Design the enclosure of a small tabletop robot, 3,000 a year, measured from the floor midway under its axle (x along the axle, y rearward, z up). On its front it carries a 65 mm square circuit board, centre z 51, on M3 screws 56 mm square, with solder tails up to 1.9 mm proud within x ±18, z 22–47; at x ±28, z 29–46; and at x −5 to 1, z 70–76; inside, gearboxes end at x ±34.6, with 5.4 mm shafts at z 20, 4 mm pegs at z 31 and M3 rods at y ±8.75, z 40.3. A battery box 64.2 × 19 × 69 mm stands at z 15.1, centred at y 23.1, with its rear switch at x −19.5, z 77.6, and must lift out without tools; its lead leaves upward, motor leads leave at the front's lower corners, a 200 g phone leans on the rear above supports that start at y 34.8 and reach z 25.5, and its rubber band passes under both sides at y 25.

The box has to lift out while motors and board stay put, so I want a carton: fixed front and sides, and a lid that opens with the rear wall. One blank of 1.5 mm E-flute does it, cut on a steel-rule die and folded at 1.5 mm inside radius, with perforated long creases.

The sides stand against the gearboxes, 72.2 mm apart outside. Peg holes are 3.9 mm, so the motors stay in place until the rods go in. The front has windows behind the solder tails; without them the board would stand off the card.

The rear wall ends at y 34.5 and tucks in ahead of the phone's supports with 0.3 mm of play. That holds its foot rearward but not upward. So each tuck flap ends in a tab bent out 25°, which springs into a slot in the side wall. Its slanted lower edge presses it in as the lid goes down, and a finger releases it. Notches take the band and the motor leads.

The model, in FreeCAD:

```python
"""Body. Front, side walls, lid, rear wall and two tuck flaps with their lock tabs, folded from one blank."""

import FreeCAD as App
import Part
from FreeCAD import Vector
from math import cos, radians, sin, sqrt, tan

CARD = 1.5  # E-flute corrugated board, drawn solid
FOLD_R = 1.5  # inside radius of every crease
FOLD = FOLD_R + CARD
CARD_PLAY = 0.3  # between panels that slide past each other
BOLT_HOLE = 3.2
SPARE_HOLE = 3.0
SLIT_W, SLIT_L, SLIT_PITCH = 1.0, 4.5, 9.0  # perforation along the long creases
WHEEL_D = 40.0
AXLE_Z = WHEEL_D / 2
GEARBOX_T = 18.6
SPACER_L = 32.0
SEAT_GRIP = 0.1
SIDE_X = SPACER_L / 2 + GEARBOX_T + CARD
FRONT_Y, REAR_Y = -16.0, 34.5
SKIRT_Z, TOP_Z = 4.5, 84.5
LID_RISE = 3.0
FRONT_HALF = SIDE_X - FOLD
FRONT_TOP = TOP_Z - FOLD
LID_HALF = FRONT_HALF - SLIT_W
LID_RUN = REAR_Y - FRONT_Y - 2 * FOLD
LID_L = LID_RUN / cos(radians(LID_RISE))
REAR_TOP = FRONT_TOP + LID_RUN * tan(radians(LID_RISE))
FLAP_X = SIDE_X - CARD - CARD_PLAY
REAR_HALF = FLAP_X - FOLD
FLAP_Y, FLAP_TOP = 22.0, 85.5
LOCK_Y, LOCK_TOP, LOCK_L, LOCK_ANGLE, LOCK_RAMP, LOCK_RELIEF = 28.5, 23.0, 5.5, 25.0, 4.0, 3.0
WINDOW_HALF, WINDOW_Z = 23.0, (20.0, 49.5)  # behind the headers' solder tails
JACK_WINDOW = (-1.0, 73.5, 13.0, 10.0)  # x, z, width, height
TAIL_SLOT = (37.7, 20.0, 3.0)  # behind the terminals: z, length, width
WIRE_NOTCH = (25.5, 4.5, 12.5)  # x, width, top
WIRE_SLOT = (-8.4, 49.5, 8.5, 3.0)  # y, z, length, width
BAND_NOTCH = (25.0, 6.0, 10.5)  # y, width, top
SIDE_SPARE_Z = 79.5
LID_HOLES = ((12.5, 27.0), (4.7, 22.2))  # across, and along from the crease
LID_OPENING = (12.5, 12.0, 16.0)  # along from the crease, width, length
SWITCH_WINDOW = (-28.0, -11.0, 70.0)  # x from, x to, sill
BALL_ARCH = (7.5, 3.0)  # half chord, rise
SHAFT_HOLE = 8.0
MOUNT_PITCH, MOUNT_UP = 17.5, 20.3
PEG_D, PEG_UP = 4.0, 11.0
MOUNT_Z = AXLE_Z + MOUNT_UP
BALL_D = 16.0
SEAT_HOLE = 11.5
DECK_Z = round(BALL_D / 2 + sqrt(BALL_D**2 - SEAT_HOLE**2) / 2, 1)
DECK_TOP = DECK_Z + CARD
BOARD_Z = 51.0
BOARD_HOLES = 56.0
TERMINAL_X = 28.0

X, Y, Z = Vector(1, 0, 0), Vector(0, 1, 0), Vector(0, 0, 1)
YZ = App.Rotation(Y, Z, X)
XZ = App.Rotation(X, Z, Vector(0, -1, 0))


def placed(shape, origin, rotation):
    return shape.transformed(App.Placement(origin, rotation).toMatrix())


def rounded(corners):
    """A sheet of card with an outline through corners (u, v) or (u, v, radius)."""
    points = [Vector(c[0], c[1], 0) for c in corners]
    starts, ends, arcs = [], [], []
    for i, corner in enumerate(corners):
        p = points[i]
        if len(corner) == 2:
            starts.append(p)
            ends.append(p)
            arcs.append(None)
            continue
        r = corner[2]
        back = (points[i - 1] - p).normalize()
        ahead = (points[(i + 1) % len(points)] - p).normalize()
        half_angle = back.getAngle(ahead) / 2
        inward = (back + ahead).normalize()
        start = p + back * (r / tan(half_angle))
        end = p + ahead * (r / tan(half_angle))
        middle = p + inward * (r / sin(half_angle) - r)
        starts.append(start)
        ends.append(end)
        arcs.append(Part.Arc(start, middle, end).toShape())
    edges = []
    for i in range(len(corners)):
        edges.append(Part.LineSegment(ends[i - 1], starts[i]).toShape())
        if arcs[i]:
            edges.append(arcs[i])
    return Part.Face(Part.Wire(edges)).extrude(Vector(0, 0, CARD))


def both_sides(half):
    """The corners of a symmetric outline, from those of its +u half."""
    return half + [(-c[0], *c[1:]) for c in reversed(half)]


def window(u, v, width, height, r):
    """The cutter of a rounded rectangular opening centred on (u, v)."""
    a, b = width / 2, height / 2
    return rounded([(u - a, v - b, r), (u + a, v - b, r), (u + a, v + b, r), (u - a, v + b, r)])


def slot(u, v, length, width):
    """The cutter of an upright slot centred on (u, v)."""
    r, b = width / 2, (length - width) / 2
    p1, p2 = Vector(u + r, v - b, 0), Vector(u + r, v + b, 0)
    p3, p4 = Vector(u - r, v + b, 0), Vector(u - r, v - b, 0)
    outline = Part.Wire([
        Part.LineSegment(p1, p2).toShape(),
        Part.Arc(p2, Vector(u, v + b + r, 0), p3).toShape(),
        Part.LineSegment(p3, p4).toShape(),
        Part.Arc(p4, Vector(u, v - b - r, 0), p1).toShape(),
    ])
    return Part.Face(outline).extrude(Vector(0, 0, CARD))


def hole(u, v, diameter):
    return Part.makeCylinder(diameter / 2, CARD, Vector(u, v, 0))


def crease(centre, start, sweep, length):
    """A crease about centre, from the direction start through sweep degrees."""
    def at(radius, angle):
        a = radians(angle)
        return Vector(centre[0] + radius * cos(a), centre[1] + radius * sin(a), 0)

    middle, end = start + sweep / 2, start + sweep
    section = Part.Wire([
        Part.Arc(at(FOLD_R, start), at(FOLD_R, middle), at(FOLD_R, end)).toShape(),
        Part.LineSegment(at(FOLD_R, end), at(FOLD, end)).toShape(),
        Part.Arc(at(FOLD, end), at(FOLD, middle), at(FOLD, start)).toShape(),
        Part.LineSegment(at(FOLD, start), at(FOLD_R, start)).toShape(),
    ])
    return Part.Face(section).extrude(Vector(0, 0, length))


def front_panel():
    x, wide, top = WIRE_NOTCH
    panel = rounded(both_sides([(x - wide / 2, SKIRT_Z, 1.5), (x - wide / 2, top, 2), (x + wide / 2, top, 2), (x + wide / 2, SKIRT_Z, 1.5), (FRONT_HALF, SKIRT_Z), (FRONT_HALF, FRONT_TOP)]))
    cutters = [
        window(0, sum(WINDOW_Z) / 2, 2 * WINDOW_HALF, WINDOW_Z[1] - WINDOW_Z[0], 3),
        window(*JACK_WINDOW, 2),
    ]
    for s in (-1, 1):
        cutters.append(slot(s * TERMINAL_X, *TAIL_SLOT))
        for t in (-1, 1):
            cutters.append(hole(s * BOARD_HOLES / 2, BOARD_Z + t * BOARD_HOLES / 2, BOLT_HOLE))
    return panel.cut(cutters)


def motor_holes(bolt, peg):
    """Shaft, peg and two bolts of a gearmotor."""
    return [
        hole(0, AXLE_Z, SHAFT_HOLE),
        hole(0, AXLE_Z + PEG_UP, peg),
        hole(-MOUNT_PITCH / 2, MOUNT_Z, bolt),
        hole(MOUNT_PITCH / 2, MOUNT_Z, bolt),
    ]


def side_panel():
    y, wide, top = BAND_NOTCH
    panel = rounded([(FRONT_Y + FOLD, SKIRT_Z), (y - wide / 2, SKIRT_Z, 1.5), (y - wide / 2, top, 2.5), (y + wide / 2, top, 2.5), (y + wide / 2, SKIRT_Z, 2),
                     (REAR_Y, SKIRT_Z, 4), (REAR_Y, TOP_Z, 3), (FRONT_Y + FOLD, TOP_Z)])
    cutters = motor_holes(BOLT_HOLE, PEG_D - SEAT_GRIP)
    cutters.append(window((FLAP_Y + LOCK_Y) / 2, (DECK_TOP + LOCK_TOP) / 2, LOCK_Y - FLAP_Y + 2 * CARD_PLAY, LOCK_TOP - DECK_TOP + 2 * CARD_PLAY, 0.5))
    cutters.append(slot(*WIRE_SLOT))
    cutters += [hole(s * MOUNT_PITCH / 2, SIDE_SPARE_Z, SPARE_HOLE) for s in (-1, 1)]
    return panel.cut(cutters)


def lid_panel():
    panel = rounded(both_sides([(LID_HALF, 0), (REAR_HALF, LID_L)]))
    cutters = [window(0, *LID_OPENING, 3)]
    cutters += [hole(s * x, along, SPARE_HOLE) for s in (-1, 1) for x in LID_HOLES[0] for along in LID_HOLES[1]]
    return panel.cut(cutters)


def rear_panel():
    x0, x1, sill = SWITCH_WINDOW
    panel = rounded([(-REAR_HALF, DECK_TOP), (REAR_HALF, DECK_TOP), (REAR_HALF, REAR_TOP), (x1, REAR_TOP), (x1, sill, 2), (x0, sill, 2), (x0, REAR_TOP), (-REAR_HALF, REAR_TOP)])
    half, rise = BALL_ARCH
    radius = (half**2 + rise**2) / (2 * rise)
    return panel.cut(hole(0, DECK_TOP + rise - radius, 2 * radius))


def flap_panel():
    return rounded([(REAR_Y - FOLD, DECK_TOP), (REAR_Y - FOLD, FLAP_TOP, 0.5), (FLAP_Y, FLAP_TOP, 3), (FLAP_Y, LOCK_TOP + LOCK_RELIEF, 2), (LOCK_Y, LOCK_TOP + LOCK_RELIEF, 1), (LOCK_Y, DECK_TOP)])


def lock_panel():
    """Along +u from its crease; the slanted lower edge presses it in as the lid goes down."""
    return rounded([(0, DECK_TOP), (LOCK_L, DECK_TOP + LOCK_RAMP, 1), (LOCK_L, LOCK_TOP, 0.5), (0, LOCK_TOP)])


SIDE_SLITS = [FRONT_TOP - 5 - k * SLIT_PITCH for k in range(8)]
FLAP_SLITS = SIDE_SLITS[:6]
LID_SLITS = [k * SLIT_PITCH for k in range(-3, 4)]
REAR_SLITS = [x for x in LID_SLITS if x - SLIT_L / 2 > SWITCH_WINDOW[1] + CARD]

front_axis, rear_axis = (FRONT_Y + FOLD, FRONT_TOP), (REAR_Y - FOLD, REAR_TOP)
lid_turn = App.Rotation(X, LID_RISE)
lid_origin = Vector(0, *front_axis) + lid_turn.multVec(Vector(0, 0, FOLD_R))
lock_axis = Vector(FLAP_X + FOLD_R, LOCK_Y, 0)
lock_way = Vector(sin(radians(LOCK_ANGLE)), -cos(radians(LOCK_ANGLE)), 0)
lock_normal = lock_way.cross(Z)

# side wall and its crease
side = placed(side_panel(), Vector(SIDE_X - CARD, 0, 0), YZ)
side_crease = crease((FRONT_HALF, FRONT_Y + FOLD), -90, 90, TOP_Z - SKIRT_Z).translated(Vector(0, 0, SKIRT_Z))
slit = Part.makeBox(2 * FOLD, SLIT_W, SLIT_L, Vector(0, -SLIT_W / 2, -SLIT_L / 2))
side_crease = side_crease.cut([placed(slit, Vector(FRONT_HALF, FRONT_Y + FOLD, z), App.Rotation(Z, -45)) for z in SIDE_SLITS])

# tuck flap and its crease
flap = placed(flap_panel(), Vector(FLAP_X - CARD, 0, 0), YZ)
flap_crease = crease((REAR_HALF, REAR_Y - FOLD), 0, 90, REAR_TOP - CARD - DECK_TOP).translated(Vector(0, 0, DECK_TOP))
slit = Part.makeBox(FOLD + 0.1, SLIT_W, SLIT_L, Vector(0, -SLIT_W / 2, -SLIT_L / 2))
flap_crease = flap_crease.cut([placed(slit, Vector(REAR_HALF, REAR_Y - FOLD, z), App.Rotation(Z, 45)) for z in FLAP_SLITS])

# lock tab and its crease
lock_crease = crease((lock_axis.x, lock_axis.y), 180, LOCK_ANGLE, LOCK_TOP - DECK_TOP).translated(Vector(0, 0, DECK_TOP))
lock = placed(lock_panel(), lock_axis + lock_normal * FOLD_R, App.Rotation(lock_way, Z, lock_normal))

right = side.multiFuse([side_crease, flap, flap_crease, lock_crease, lock])
left = right.mirror(Vector(0, 0, 0), X)

# front, lid and rear wall
front = placed(front_panel(), Vector(0, FRONT_Y + CARD, 0), XZ)
lid = placed(lid_panel(), lid_origin, lid_turn)
rear = placed(rear_panel(), Vector(0, REAR_Y, 0), XZ)
slit = Part.makeBox(SLIT_L, SLIT_W, 2 * FOLD, Vector(-SLIT_L / 2, -SLIT_W / 2, 0))
lid_crease = placed(crease(front_axis, 90 + LID_RISE, 90 - LID_RISE, 2 * LID_HALF), Vector(-LID_HALF, 0, 0), YZ)
lid_crease = lid_crease.cut([placed(slit, Vector(x, *front_axis), App.Rotation(X, 45 + LID_RISE / 2)) for x in LID_SLITS])
rear_crease = placed(crease(rear_axis, 0, 90 + LID_RISE, 2 * REAR_HALF), Vector(-REAR_HALF, 0, 0), YZ)
rear_crease = rear_crease.cut([placed(slit, Vector(x, *rear_axis), App.Rotation(X, -45 + LID_RISE / 2)) for x in REAR_SLITS])

result = front.multiFuse([right, left, lid_crease, lid, rear_crease, rear]).removeSplitter()
Part.show(result)
```
